Background: a tank robot's frame is an open trough, covered by 4 mm deck panels in the middle and a fender at each side. Something along the top of each side wall has to hold them.
- Wall's inner face 89 mm from the centreline; the panels' underside is 272 above the floor.
- Deck panels end 68 from the centreline, fenders begin at 69.
- Lengthwise, from the sprocket axis: the rear deck runs from -190 to 160, the front deck from 161 to 470, the fender from -190 to 420.
- Every panel must come off alone, from above, without a hand underneath.
- Hose fittings fill the space just below, from the tail to -140, and need a spanner.
- The suction hose can pull on the deck with 0.45 kN.
- Wet and muddy. 80 a year.

No hand can get underneath, so the threads must be in the rail itself. I use 40 x 10 mm flat bar in 304, sawn to 595 mm and welded to the wall. It needs no bending, and 10 mm gives an M8 screw more than its own diameter of thread.

The bar spans 49 to 89 from the centreline, so the seam between deck and fender falls near its middle. Two rows of threads, 10 mm either side of the bar's centre, then serve the two sides separately. Deck screws use the inner row and fender screws the outer.

There are four threads in each row, at -112, 110, 255 and 355. That puts two in each deck panel and four in the fender. The hose's 0.45 kN is little for any of them. The bar starts at -125, which leaves the hose fittings free for a spanner, and ends flush with the front deck at 470.

The part in CadQuery (millimetres):

```python
"""Deck rail. x runs forward from the sprocket axis; y and z start at the middle of the bar's section, 69 from the centreline and 267 above the floor."""

import cadquery as cq

SIDES = (-1, 1)  # right, left
DECK_FRONT = 470
DECK_RAIL_W, DECK_RAIL_T, DECK_RAIL_X, DECK_SCREW_X = 40, 10, -125, (-112, 110, 255, 355)
DECK_SCREW_ROW = 10
RAIL_HOLES = [(x, row * DECK_SCREW_ROW) for x in DECK_SCREW_X for row in SIDES]

rail = (
    cq.Workplane("YZ")
    .workplane(offset=DECK_RAIL_X)
    .rect(DECK_RAIL_W, DECK_RAIL_T)
    .extrude(DECK_FRONT - DECK_RAIL_X)
)
holes = (
    cq.Workplane("XY")
    .pushPoints(RAIL_HOLES)
    .circle(8 / 2)  # M8
    .extrude(DECK_RAIL_T, both=True)
)

result = rail.cut(holes)
```
